Frame for a toy dog's drive. Origin on the crank axis; x forward, z up, y outward from the joint, in mm.
- Right half at y = 0: 2 mm screws at (8.1, -7.2) and (-23.8, -7.4); 1.7 peg at (-23.2, 7.4).
- Motor along x at z = 0, front face x = -26.5; 20 can, 15 across flats, 25 long.
- Crank journal 4.8. Loose gears on 2 mm pins at (-16.2, 0) and (-8.1, 5.9) end at y = 1.8 and 4.7.
- Body shells clamp it 1.4 thick at (x, y, z) = (-9, 9.4, -8.5).
- Front leg: 4.4 slot slides and turns on a guide at (0, -6.7), y = 14.15 to 16.35; its 4.2 crank-pin eye comes to 4.7 between centres. 67 N fore and aft.
- Rear leg: 3.8 bore at (-43, -2), y = 14.15 to 17.8; 132 N·mm bending at y = 14.
- Crank and leg parts are PA6, except the front slot, acetal.
- 200,000 a year.

One moulding that holds every axis keeps the gear centres true without adjustment. Acetal lets it be its own bearing, so there are no bushes to buy. The acetal slot on an acetal guide is the one pair I would rather avoid.

Everything stands along y, the draw. The gear room has 0.9 mm walls and the motor cradle 1.1 mm. The gear pins sit in blind bores of 2.04 mm, with bosses that leave the gears 0.15 mm of end play. The crank runs in a 5 mm bore.

The rear pivot is a 3.6 mm stub, solid where it leaves its boss: 132 / 4.6 = 29 MPa. Further in it is cored out to 2.5 mm, to avoid a thick lump.

The guide pin is 4.2 mm, cut flat to 2.6 mm high. Left round, it would need a slot that comes within 0.5 mm of the crank-pin eye. The flats leave about 1 mm there. Screws bite straight into 1.7 mm pilots.

CAD program (OpenSCAD, mm):

```openscad
// Left gearbox half. The crank axis, the brief's origin, lies at x = 22, z = 47.5 here.

$fn = 96;
eps = 0.01;

DRAFT = 0.7;  // degrees, on posts, ribs and bores
LEAD = 0.3;  // lead-in of pegs, pins and bores
PILOT = 1.7;
SCREW_HOLE = 2.3;
POST_D = 4;
SEAM = 39;
BAY_SCREW = [13, 9.4];
MODULE = 0.5;
PINION_TEETH = 8;
WHEEL_TEETH = 32;
CROWN_END = 1.8;
MIDDLE_END = 4.7;
CENTRES = MODULE * (PINION_TEETH + WHEEL_TEETH) / 2;
CRANK_X = 22;
AXIS_Z = 47.5;
FOLD = 36;
CRANK_AT = [CRANK_X, AXIS_Z];
MIDDLE_AT = [CRANK_X - CENTRES * cos(FOLD), AXIS_Z + CENTRES * sin(FOLD)];
CROWN_AT = [2 * MIDDLE_AT[0] - CRANK_X, AXIS_Z];
MOTOR_X = CROWN_AT[0] - 10.3;
MOTOR_L = 25;
MOTOR_D = 20;
MOTOR_FLATS = 15;
MOTOR_BOSS_D = 6.15;
GEAR_PIN_D = 2;
GEAR_PIN_L = 12;
GEAR_LEAD = 0.15;
CHAMBER_R = 8.7;
PINION_ROOM = 3.3;
CHAMBER_HALF = 5.7;
BOX_WALL = 0.9;
BOX_HALF = 7;
HUMP_HALF = 1.6;
END_PLAY = 0.15;
CRADLE_BACK = -25.5;
CRADLE_WALL = 1.1;
LUG_T = 1.4;
BOX_SCREWS = [[30.1, 40.3], [-1.8, 40.1]];
BOX_PEG = [-1.2, 54.9];
JOURNAL_D = 4.8;
BUSH_D = 7.4;
BUSH_END = 9.6;
RUNNING = 0.2;
GUIDE_Z = 40.8;
HIP_AT = [-21, 45.5];
GUIDE_AT = [CRANK_X, GUIDE_Z];
GUIDE_D = 4.2;
GUIDE_FLATS = [-1.4, 1.2];
LINK_Y = [12.55, 15.15];
CARRIER_Y = [14.15, 16.35];
STUB_D = 3.6;
STUB_END = 17.6;
STUB_BOSS_D = 6;
CRADLE_TOP = AXIS_Z + MOTOR_FLATS / 2 + 0.15 + CRADLE_WALL;

motor_back = MOTOR_X - MOTOR_L - 0.1;
wall_front = MOTOR_X + 1.6;
gear_bosses = [[CROWN_AT, CROWN_END + END_PLAY], [MIDDLE_AT, MIDDLE_END + END_PLAY]];
low = GUIDE_Z + GUIDE_FLATS[0];
high = GUIDE_Z + GUIDE_FLATS[1];

function about(middle, width) = [middle - width / 2, middle + width / 2];

// A round boss or bore: d at z0, narrowing toward z1 (widening, if draft is negative).
module post(at, d, z0, z1, draft = DRAFT) {
    length = abs(z1 - z0);
    translate([at[0], at[1], z0])
        mirror([0, 0, z1 < z0 ? 1 : 0])
            cylinder(h = length, r1 = d / 2, r2 = d / 2 - length * tan(draft));
}

// A drafted block over xs by ys, which is to size at z0.
module rib(xs, ys, z0, z1, draft = DRAFT) {
    size = [xs[1] - xs[0], ys[1] - ys[0]];
    taper = 2 * abs(z1 - z0) * tan(draft);
    translate([(xs[0] + xs[1]) / 2, (ys[0] + ys[1]) / 2, z0])
        mirror([0, 0, z1 < z0 ? 1 : 0])
            linear_extrude(height = abs(z1 - z0), scale = [1 - taper / size[0], 1 - taper / size[1]])
                square(size, center = true);
}

// The chamfer of a bore that starts at z.
module lead_in(at, d, z, size = LEAD)
    post(at, d + 2 * (size + eps), z - eps, z + size + 0.1, 45);

// A straight peg, chamfered round its end at z1.
module pointed(at, d, z0, z1, size = LEAD)
    hull() {
        post(at, d, z0, z1 - size, 0);
        post(at, d - 2 * size, z0, z1, 0);
    }

// A cylinder along x, on the motor's axis.
module along(d, x0, x1)
    translate([x0, AXIS_Z, 0])
        rotate([0, 90, 0])
            cylinder(h = x1 - x0, d = d);

module chamber(grow, z0, z1) {
    r = CHAMBER_R + grow;
    height = 2 * r - 1.1;
    for (at = [CROWN_AT, CRANK_AT])
        post(at, 2 * r, z0, z1);
    translate([MIDDLE_AT[0], AXIS_Z + 0.55, z0])
        linear_extrude(height = z1 - z0, scale = [1, 1 - 2 * (z1 - z0) * tan(DRAFT) / height])
            square([CRANK_X - CROWN_AT[0], height], center = true);
    post(MIDDLE_AT, 2 * (PINION_ROOM + grow), z0, z1);
}

// Half of the room for the motor, or of a wall round it.
module cradle(grow, x0, x1, z0 = 0)
    intersection() {
        along(MOTOR_D + 0.2 + 2 * grow, x0 - 1, x1 + 1);
        rib([x0, x1], about(AXIS_Z, MOTOR_FLATS + 0.3 + 2 * grow), z0, 14);
    }

// Gear chamber and hump.
module gearbox_room(grow = 0, z0 = 0) {
    chamber(grow, z0, CHAMBER_HALF + grow * (BOX_HALF - CHAMBER_HALF) / BOX_WALL);
    post(MIDDLE_AT, 2 * (CHAMBER_R + grow), z0, HUMP_HALF + grow);
}

module outside() {
    gearbox_room(BOX_WALL);
    cradle(CRADLE_WALL, CRADLE_BACK, wall_front);
    rib([motor_back - 1.1, CRADLE_BACK + 1], [2 * AXIS_Z - CRADLE_TOP, AXIS_Z - 5.4], 0, 5.5);  // behind the motor
    for (at = BOX_SCREWS)
        post(at, POST_D, BOX_HALF, 0, -DRAFT);
    post(BOX_PEG, POST_D, 0, 4);
    rib([MOTOR_X + 1, BOX_PEG[0] + 1.2], [BOX_SCREWS[1][1], BOX_PEG[1]], 0, BOX_HALF - 0.5);
    post(CRANK_AT, BUSH_D, BUSH_END, CHAMBER_HALF, -DRAFT);
    rib([BAY_SCREW[0] - 3.2, CRANK_X - 3], [SEAM - 0.02, SEAM + LUG_T + 0.02], CHAMBER_HALF, BAY_SCREW[1] + 2.6);  // lug
    rib([CRANK_X - 3.6, CRANK_X + 2.6], [low - 0.1, high + 0.05], CARRIER_Y[0] - END_PLAY, CHAMBER_HALF, -DRAFT);
    intersection() {  // guide pin
        pointed(GUIDE_AT, GUIDE_D, LINK_Y[0], CARRIER_Y[1] - 0.1);
        rib(about(CRANK_X, 2 * GUIDE_D), [low, high], 0, 20, 0);
    }
    post(HIP_AT, STUB_BOSS_D, CARRIER_Y[0] - END_PLAY, 8, -DRAFT);
    pointed(HIP_AT, STUB_D, 9, STUB_END);
}

// Drawn with the joint at z = 0, and the part's height along y.
module gearbox_half()
    difference() {
        union() {
            difference() {
                outside();
                gearbox_room(z0 = -eps);
                cradle(0, motor_back, MOTOR_X + 0.05, -eps);
            }
            for (boss = gear_bosses)
                post(boss[0], POST_D + 0.2, boss[1], CHAMBER_HALF + 0.5, -DRAFT);
        }
        along(MOTOR_BOSS_D + 0.1, MOTOR_X - 1, MOTOR_X + 3);
        for (boss = gear_bosses) {
            post(boss[0], GEAR_PIN_D + 0.04, 0, GEAR_PIN_L / 2 + 0.1, 0);
            lead_in(boss[0], GEAR_PIN_D + 0.04, boss[1], GEAR_LEAD);
        }
        post(CRANK_AT, JOURNAL_D + RUNNING, BUSH_END + eps, 0, -DRAFT);
        post(HIP_AT, 2.8, 0, CARRIER_Y[0] - 1.6);
        hull()  // the shell's screw passes the lug
            for (z = [BAY_SCREW[1], BAY_SCREW[1] + 4])
                translate([BAY_SCREW[0], SEAM - 0.1, z])
                    rotate([-90, 0, 0])
                        cylinder(h = LUG_T + 0.2, d = SCREW_HOLE);
        for (at = BOX_SCREWS)
            post(at, PILOT, -eps, BOX_HALF + eps);
        post(BOX_PEG, 1.8, -eps, 2.6, 0);
    }

mirror([0, 1, 0])
    rotate([90, 0, 0])
        gearbox_half();
```
